- Job: pass a finger's press through the sloping cover of a glove's electronics housing to a switch. It must not fall out or hold the switch down.
- Datum: centre of the cover's opening, on its outer face; depth and all thicknesses are measured along the press.
- Opening: 7.4 × 10.4 mm, corner radius 1.7 mm. The cover is 1.7 mm thick and tilts by 24° from square to the press direction, mainly across the opening's width.
- At both ends of the opening's length the cover has a pocket underneath, 3 mm wide and reaching 1.1 mm past the edge. There it is 1.15 mm thick. At one end a strip of the pocket, 1.4 mm wide, reaches 1.4 mm past the edge.
- Switch: plunger 1.5 mm across, its top at depth 4.2 mm in the centre, 3 N, 0.2 mm of travel.
- Worst load: 20 N.
- It is fitted from inside before the housing is closed, and has to match the painted cover.
- 2,000 a year.

A cap that is pressed, guided and painted is an easy ABS moulding, parted along its underside.

The cap measures 7 × 10 mm, which leaves 0.2 mm all round. Its top follows the cover's tilt and stands 0.6 mm proud, to be found by touch; a 0.4 mm radius softens the edge. It is 1.7 mm thick.

An ear at each end, 2.4 mm wide and 0.9 mm thick, reaches 1 mm past the cap into the cover's pocket, so the button can't come out. The ears lie 0.25 mm under the cover when the post touches the switch. With that play, moulding tolerances don't press the switch.

The post under the middle tapers from 2 to about 1.87 mm at the plunger. At 20 N the plunger, 1.5 mm across, presses on its end with 20 / 1.77 ≈ 11 MPa, low for ABS. The gate sits on the tip of one ear, away from the sliding faces, where the longer pocket clears its stub.

The part in CadQuery (millimetres):

```python
"""Button, in the housing's axes: the brief's datum is at (-34.6, -46.7, -12.9), a press runs toward -z, and the opening's length is turned by 15° from y.

The button sits in a lower rim of the cover, whose outer face lies COVER_WALL below the roof.
"""

import math
import cadquery as cq

CREST, CREST_TAPER, FACET = 16, 8, 24  # half width of the flat top at the front, its taper, and the fall of the side facets
COVER_WALL = 1.7
BUTTON = ((-34.6, -46.7), 7, 10, 1.5, 15)
KEY_EDGE = 0.4  # radius round the top of a key
KEY_UNDER, EAR_TOP, EAR_THICK, KEY_POST = 2.8, 3.1, 0.9, 2
BUTTON_EAR = 2.4
EAR_REACH = 1
WALL, DRAFT = 1.2, 1
BOTTOM = -20.7
FLOOR = BOTTOM + WALL
BOARD_THICK = 0.8
KEY_BOARD_TOP = FLOOR + BOARD_THICK
SWITCH_HIGH = 1.6


def tan(angle):
    return math.tan(math.radians(angle))


def roof_z(x, y, drop=0.0):
    """The height of the side facet, on which the button lies, lowered by drop."""
    return (CREST + y * tan(CREST_TAPER) - abs(x)) * tan(FACET) - drop


def post(at, d, z0, z1, draft=DRAFT):
    """A round boss or core pin, d across at z0, that narrows toward z1."""
    high = abs(z1 - z0)
    return cq.Solid.makeCone(
        d / 2, d / 2 - high * tan(draft), high, cq.Vector(*at, z0), cq.Vector(0, 0, z1 - z0)
    )


def key_plane(key):
    """A level workplane below the key, turned with it."""
    at, turn = key[0], key[4]
    return cq.Workplane("XY", origin=(*at, -25)).transformed(rotate=(0, 0, turn))


def opening(key, more=0.0):
    """An upright prism over the key's outline."""
    _, width, length, radius, _ = key
    return (
        key_plane(key)
        .rect(width + 2 * more, length + 2 * more)
        .extrude(26)
        .edges("|Z")
        .fillet(radius + more)
    )


def layer(key, top, under):
    """What lies round a key between two levels of the roof."""
    at = key[0]
    plane = cq.Plane(
        origin=(*at, roof_z(*at, top)),
        normal=(-tan(FACET), -tan(CREST_TAPER) * tan(FACET), 1),
    )
    return cq.Workplane(plane).rect(40, 40).extrude(-(under - top) * plane.zDir.z)


def ears(key, width):
    """Upright prisms over two ears at the ends of a key, which lie under the cover."""
    length = key[2]
    return (
        key_plane(key)
        .rarray(1, length - EAR_REACH, 1, 2)
        .rect(width, 3 * EAR_REACH)
        .extrude(26)
        .edges("|Z")
        .fillet(0.5)
    )


key = BUTTON
proud = 0.6
switch = BUTTON[0]

cap = (
    opening(key)
    .intersect(layer(key, COVER_WALL - proud, KEY_UNDER))
    .faces()
    .filter(lambda face: face.normalAt().z > 0.5)
    .edges()
    .fillet(KEY_EDGE)
)

both = ears(key, BUTTON_EAR)
under = both.intersect(layer(key, EAR_TOP, EAR_TOP + EAR_THICK))
necks = both.intersect(opening(key, -0.05)).intersect(layer(key, KEY_UNDER - 0.2, EAR_TOP + 0.5))

result = (
    cap.union(under)
    .union(necks)
    .union(post(switch, KEY_POST, roof_z(*switch, KEY_UNDER - 0.7), KEY_BOARD_TOP + SWITCH_HIGH))
)
```
